This wall closes the right side of a laser machine's lower cabinet case, 880 mm high, and carries about 500 N from the case above; five are needed a year, for indoor use. Measured back from the doors' outer plane and up from the case's underside, it spans 22 to 678 mm and takes an M20 cable gland at (560, 680), a rotary switch with a 6 mm shaft at (300, 680) and four M4 screws on a 36 mm square, and a 16 mm round socket at (130, 770). In front, a 10 kg door hangs on M5 screws 28 mm in from the wall's outer face, 12 mm above and below heights of 110 and 770 mm, and its seal bears from 35 to 43 mm in; behind, a cover is held by 4.2 mm tapping screws 22 mm in, at 70, 440 and 810 mm.

The load is small: 500 N over roughly 1,100 mm² of steel is 0.5 MPa. What matters is a flat, stiff panel with good faces for door and cover. I use 1.5 mm DC01 sheet, laser-cut with all its holes and folded twice, then powder coated once the case is welded.

The front and rear edges turn inward as full-height flanges 45 mm wide. That width takes the hinge screws at 28 mm and still gives the seal a flat face out to 43 mm. The flanges also stiffen the tall panel's edges, but its wide middle can still drum; a self-adhesive damping mat on the inside quiets it.

The holes follow the fittings: 20.3 mm for the gland, 10 mm round the switch's shaft with four of 4.5 mm, and 16.2 mm for the socket. Hinge holes are 5.5 mm, so the door can be shifted a little when it is hung. The rear flange has 3.3 mm pilots, so the cover needs no nuts.

CAD program (build123d, mm):

```python
"""Lower right wall.

x runs from the cabinet's left side, so this wall's outer face is at x = 1100; y runs back from the doors' outer plane, z up from the case's underside.
The heights in MAIN_SWITCH_AT, INTERLOCK_AT and GLAND_AT are from the floor, which lies PLINTH below the case's underside.
"""

from build123d import *

UP = (0, 0, 1)
LEFT = (-1, 0, 0)
RIGHT = (1, 0, 0)
FRONT = (0, -1, 0)
BACK = (0, 1, 0)
HIGH = (Align.CENTER, Align.CENTER, Align.MAX)
CUT = Mode.SUBTRACT
CLEAR = {3: 3.4, 4: 4.5, 5: 5.5, 6: 6.6, 8: 9, 12: 13.5}
TAPPING_PILOT = 3.3
CAB_W, CASE_FRONT, CASE_BACK = 1100, 22, 678
CASE_D, CASE_MID, CAB_MID = CASE_BACK - CASE_FRONT, (CASE_BACK + CASE_FRONT) / 2, CAB_W / 2
PLINTH = 80
LOWER_H = 880
SKIN = 1.5
SIDE_FLANGE = 45
HINGE_X = 10
HINGE_END = 110
HINGE_FOOT = 18
HINGE_SCREW = 12
BACK_SCREW_X, BACK_SCREW_Z = 22, 22
MAIN_SWITCH_AT = (300, 760)
MAIN_SWITCH_SCREWS = 36
INTERLOCK_AT, SOCKET_HOLE = (130, 850), 16.2  # IEC 60825-1 remote interlock connector, in the right wall: y, z
GLAND_AT = (560, 760)  # mains inlet in the right wall: y, z


def grid(dx, dy, x=0, y=0):
    """The corners of a rectangle about x, y."""
    return [(x + i * dx / 2, y + j * dy / 2) for i in (-1, 1) for j in (-1, 1)]


def on_y(y, points):
    return [(x, y, z) for x, z in points]


def facing(point, way, x_way=None):
    """The place at a point whose z axis looks along way."""
    return Plane(point, x_way or (RIGHT if abs(way[0]) < 0.5 else BACK), way).location


MAIN_SWITCH_HOLES = grid(MAIN_SWITCH_SCREWS, MAIN_SWITCH_SCREWS)


def back_holes(height):
    return [(x, z) for x in (BACK_SCREW_X, CAB_W - BACK_SCREW_X) for z in (70, height / 2, height - 70)] + [(CAB_MID, BACK_SCREW_Z), (CAB_MID, height - BACK_SCREW_Z)]


def drill(d, depth, points=((0, 0, 0),), way=UP):
    """Holes from a face that looks along way."""
    with Locations(*[facing(p, way) for p in points]):
        Cylinder(d / 2, depth, align=HIGH, mode=CUT)


def folded(place, length, width, t, flanges):
    """A sheet, length x width over all about place, with flanges {edge's angle: (height, length)} bent up at an inside radius of t."""
    bend = 2 * t
    reach = {0: length / 2, 90: width / 2, 180: length / 2, 270: width / 2}
    flat = {edge: out - bend * (edge in flanges) for edge, out in reach.items()}
    with BuildSketch(Plane(place)) as web:
        with Locations(((flat[0] - flat[180]) / 2, (flat[90] - flat[270]) / 2)):
            Rectangle(flat[0] + flat[180], flat[90] + flat[270])
    extrude(web.sketch, t)
    for edge, (height, span) in flanges.items():
        with BuildSketch(Plane(place * Rot(0, 0, edge) * Pos(flat[edge], 0, bend) * Rot(90, 0, 0))) as section:
            Circle(bend)
            Circle(t, mode=CUT)
            Rectangle(bend, bend, align=(Align.MIN, Align.MAX), mode=Mode.INTERSECT)
            with Locations((t, 0)):
                Rectangle(t, height - bend, align=Align.MIN)
        extrude(section.sketch, span / 2, both=True)


def case_side(height, way):
    """A side wall with its flanges turned toward way."""
    x = CAB_W * (way == LEFT)
    folded(facing((x, CASE_MID, height / 2), way), CASE_D, height, SKIN, {0: (SIDE_FLANGE, height), 180: (SIDE_FLANGE, height)})
    drill(TAPPING_PILOT, SKIN, on_y(CASE_BACK, [p for p in back_holes(height) if abs(p[0] - x) < SIDE_FLANGE]), BACK)
    drill(CLEAR[5], SKIN, [(x + way[0] * (HINGE_X + HINGE_FOOT), CASE_FRONT, z + s * HINGE_SCREW) for z in (HINGE_END, height - HINGE_END) for s in (-1, 1)], FRONT)


with BuildPart() as wall:
    case_side(LOWER_H, LEFT)
    drill(20.3, SKIN, [(CAB_W, GLAND_AT[0], GLAND_AT[1] - PLINTH)], RIGHT)  # gland M20
    y, z = MAIN_SWITCH_AT[0], MAIN_SWITCH_AT[1] - PLINTH
    drill(10, SKIN, [(CAB_W, y, z)], RIGHT)
    drill(CLEAR[4], SKIN, [(CAB_W, y + dy, z + dz) for dy, dz in MAIN_SWITCH_HOLES], RIGHT)
    drill(SOCKET_HOLE, SKIN, [(CAB_W, INTERLOCK_AT[0], INTERLOCK_AT[1] - PLINTH)], RIGHT)

result = wall.part
```
